- The middle of a robot's ankle: the foot pitches ±30° and rolls ±20° about two axes that cross at one point, the datum.
- Pitch, sideways: a hardened pin of 11.97 × 40 mm turns in bronze bushes in the shin's two lugs, whose inner faces are 11 mm from the datum. It must not turn in the cross.
- Roll, fore and aft: two blocks on the foot, each 10 mm thick, from 28.2 to 38.2 mm ahead of and behind the datum, with 12 mm bronze bushes.
- Worst load: 5.2 kN upward from the foot in a hard heel landing, with 85 N m of twist about the vertical.
- The foot's ribs stand 25 mm to each side, its plate 28 mm below.
- 20 a year, for dry indoor floors.

Two journals in line and a bore across them: turned from tempered 42CrMo4 bar, with flats milled and the bore reamed in a jig.

The heel load puts 2.6 kN on each journal, and the twist adds 85 / 0.0664 = 1.3 kN sideways, together 2.9 kN. At the journal's root, 5.2 mm from the bush's middle, that bends the 11.95 mm section to only 90 MPa. Strength alone would allow aluminium. Steel is there because the journals must rub in bronze for years.

The body is 26 mm across, which leaves 7 mm of steel above and below the middle of the pin's bore. As the body is round, that thins to 1.3 mm at the flats, and to 0.8 mm at the lead-in's mouth. The body tapers to 18 mm at the blocks, with 0.2 mm of play at each shoulder. The flats are 21.6 mm apart and leave 0.2 mm to each lug. The bore is 11.93 mm, a 0.04 mm press on the pin, so all turning happens in the bushes. A lead-in at one end starts the pin straight.

The part in build123d (millimetres):

```python
"""Ankle cross. Roll journals along x, and the bore for the pitch pin."""

import math
from build123d import *

LEAD = 0.5  # lead-in chamfers
TIGHT = 0.04  # interference of the pin in its bore
PLAY = 0.05
BUSH = (12, 16, 10)
ANKLE_PIN = (11.97, 40)  # 12 f7
PIN_SEAT = ANKLE_PIN[0] - TIGHT
LUG_Y = (11, 21)
CROSS_D, CROSS_HALF, PILLOW_T = 26, 28, 10
Y = Vector(0, 1, 0)
CUT = Mode.SUBTRACT


def rounded(corners):
    """The face inside corners (x, y) or (x, y, radius)."""
    points, edges, ends = [Vector(*c[:2]) for c in corners], [], []
    for k, corner in enumerate(corners):
        p, r = points[k], corner[2] if len(corner) > 2 else 0
        u, v = (points[k - 1] - p).normalized(), (points[(k + 1) % len(points)] - p).normalized()
        half = math.acos(max(-1, min(1, u.dot(v)))) / 2
        a, b = p + u * (r / math.tan(half)), p + v * (r / math.tan(half))
        ends.append((a, b))
        if r:
            edges.append(Edge.make_three_point_arc(a, p + (u + v).normalized() * (r / math.sin(half) - r), b))
    edges += [Edge.make_line(ends[k - 1][1], ends[k][0]) for k in range(len(ends)) if (ends[k - 1][1] - ends[k][0]).length > 1e-5]
    face = Face(Wire(edges))
    return face if face.normal_at().Z > 0 else -face


def turned(*profile, on=Plane.XY, mode=Mode.ADD):
    """Part feature: the profile (radius, z) revolved about the z axis of a plane."""
    revolve(on * (Plane.XZ * rounded(profile)), Axis(on.origin, on.z_dir), mode=mode)


def seats(d, depth, way, *mouths, point=False):
    """Part feature: fitted holes with a lead-in at their mouths, which may end in the drill's point."""
    for p in mouths:
        turned((0, 0), (d / 2 + LEAD, 0), (d / 2, LEAD), (d / 2, depth), (0, depth + 0.3 * d * point), on=Plane(p, z_dir=way), mode=CUT)


r, journal, end = CROSS_D / 2, (BUSH[0] - PLAY) / 2, CROSS_HALF + PILLOW_T
half = [(r, CROSS_HALF - 8), (r - 4, CROSS_HALF), (journal, CROSS_HALF), (journal, end - LEAD), (journal - LEAD, end), (0, end)]
with BuildPart() as cross:
    turned(*half, *((a, -b) for a, b in reversed(half)), on=Plane.YZ)
    with BuildSketch(Plane.YZ):
        with Locations((LUG_Y[0] - 0.2 + r, 0), (-LUG_Y[0] + 0.2 - r, 0)):
            Rectangle(CROSS_D, CROSS_D)
    extrude(amount=end, both=True, mode=CUT)
    seats(PIN_SEAT, CROSS_D, -Y, (0, LUG_Y[0] - 0.2, 0))

result = cross.part
```
